Owners read a mower's cutting height from an upright 6 mm pin that rises out of the sealed chassis, and this piece lets them see it while keeping water out. Heights are from the chassis cover's top surface. The pin's end travels from 1 mm below it, which means 20 mm of grass, to 39 mm above it, which means 60 mm. The cover has a seat 13 mm wide, 1.6 mm below the surface, and from there a 10.9 mm hole 3.9 mm deep. A closed lid leaves 41.2 mm of height. Rain and hose water reach it; fingers knock it now and then. 30,000 a year.

It has to be clear, tough and closed at the top: a PC tube, injection moulded in one piece with its roof.

The outside is 12 mm. A 10.8 mm spigot fits the hole and a shoulder rests on the seat, where adhesive seals it. The bore is 7.6 mm under the roof and widens toward the mouth, so that a polished slide draws out and the pin never touches. The roof's inside is 0.4 mm above the pin's highest position, and its top ends 0.6 mm below the lid. That 0.4 mm is too little for a pin that stands on the floor of its hole in the cutter's carrier: it is an ISO 2338 6 x 70, which may be 0.75 mm too long. The longest would meet the roof 0.35 mm short of the 60 mm setting, and the height screw could then push the glass off its adhesive. Room for it in the glass would take 0.75 mm of the roof's 1.2 mm. So the carrier's designer is asked for two things, on which this glass depends: the hole becomes 14 mm deep instead of 13, which leaves 1 mm of plastic under it, and the pin is pressed in by a tool that stops when its end is 57 mm above the hole's mouth, instead of down to the floor. The longest pin then stays 0.25 mm clear of the floor, and the 0.4 mm under the roof no longer depends on the pin's length.

Nine rings, 0.35 mm deep, mark every 5 mm of cutting height; those at full tens are 1 mm wide, the others 0.5 mm. The mould parts along the tube's axis, because rings round the outside couldn't be drawn lengthwise.

The model, in FreeCAD:

```python
"""Sight glass."""

import math
import FreeCAD as App
import Part
from FreeCAD import Vector

FINE_DRAFT = 0.6  # degrees, along the bore
CUT_TRAVEL = 20
GAUGE_Z = 231
GLASS = dict(d=12, spigot=10.8, bore=7.6, z=(206.5, 210.4, 251.4, 252.6), tick=5)  # z: foot, shoulder, roof, top


def tan(degrees):
    return math.tan(math.radians(degrees))


def turned(profile):
    """A profile of (radius, height) revolved about the z axis."""
    points = [Vector(r, 0, z) for r, z in profile]
    face = Part.Face(Part.makePolygon(points + points[:1]))
    return face.revolve(Vector(0, 0, 0), Vector(0, 0, 1), 360)


def make_sight_glass():
    """Closed at the top. A ring marks each 5 mm of cutting height, and a wide one each 10.

    z is the height over the ground: the chassis cover's top surface is z = 212, and GAUGE_Z is the pin's end at 40 mm of cutting height.
    """
    foot, shoulder, roof, top = GLASS["z"]
    r, spigot, inner = (GLASS[size] / 2 for size in ("d", "spigot", "bore"))
    mouth = inner + (roof - foot) * tan(FINE_DRAFT)
    profile = [(0, roof), (inner, roof), (mouth, foot + 0.4), (mouth + 0.4, foot), (spigot, foot), (spigot, shoulder), (r, shoulder)]
    for k, rise in enumerate(range(-CUT_TRAVEL, CUT_TRAVEL + 1, GLASS["tick"])):
        z, half = GAUGE_Z + rise, 0.25 if k % 2 else 0.5
        profile += [(r, z - half), (r - 0.35, z), (r, z + half)]
    profile += [(r, top - 0.8), (r - 0.8, top), (0, top)]
    return turned(profile)


result = make_sight_glass()
Part.show(result)
```
